A gear in a small servo turns on a fixed, hardened 2 mm pin. The pin's upper end needs a seat in the housing's lid, which is moulded in glass-filled plastic, and this part is that seat. We build 50,000 servos a year with one in each.

Take the part's lower face as z = 0. The pin's end reaches z 1.55. The lid's pocket runs from z 0.05 to 1.4, and its bore will be made to suit you; above it the lid has a clearance hole for the pin. The gear's hub, 3.7 mm across, turns 0.1 mm below your lower face and may rub on it.

The worst side load from the pin is 170 N. Play on the pin goes straight into the servo's accuracy, so keep it near 0.01 mm. The lid is lowered blind, and the pin may then stand 0.1 mm off centre. There is grease on everything.

The pin alone would press on the plastic with 170 / (2 x 1.35) = 63 MPa. A sleeve 3.5 mm across bears over 1.15 mm, since its upper chamfer takes 0.2 mm, and brings that down to 170 / (3.5 x 1.15) = 42 MPa, so I make it 3.5 mm.

Brass suits it: the pin stands still in it, so only the greased steel hub rubs on it, which brass takes well, and it turns quickly from rod. The outside is knurled to hold in the plastic, and the upper edge has a 0.2 mm chamfer to lead it into the pocket.

The bore is reamed to 2.01 mm for the play asked. At its lower mouth it opens by 0.3 mm all round, three times the 0.1 mm that the pin may be off, so the lid finds the pin unseen. The sleeve is 1.4 mm long, the depth available, and its flat lower face takes the hub's thrust.

The part in build123d (millimetres):

```python
"""Centre bush."""

from build123d import *

EDGE_R = 0.2
LEAD_IN = 0.3
CENTRE_PIN_D = 2
PIN_PLAY = 0.01  # between pin and bore, on the diameter
BUSH_L = 1.4
CENTRE_BUSH = (3.5, CENTRE_PIN_D + PIN_PLAY, BUSH_L, LEAD_IN)


def half_section(points):
    """A turned outline of (diameter, height) points."""
    with BuildSketch(Plane.XZ) as section:
        with BuildLine():
            Polyline([(d / 2, z) for d, z in points], close=True)
        make_face()
    return section.sketch


def bush_outside(bush_d, length):
    return [(bush_d, 0), (bush_d, length - EDGE_R), (bush_d - 2 * EDGE_R, length)]


def bush(bush_d, bore_d, length, lead):
    """Knurled outside. The face at z = 0 takes the gear's thrust and leads the pin in; the other end leads into the pocket."""
    with BuildPart() as sleeve:
        revolve(half_section([(bore_d, length), (bore_d, lead), (bore_d + 2 * lead, 0), *bush_outside(bush_d, length)]), Axis.Z)
    return sleeve.part


result = bush(*CENTRE_BUSH)
```
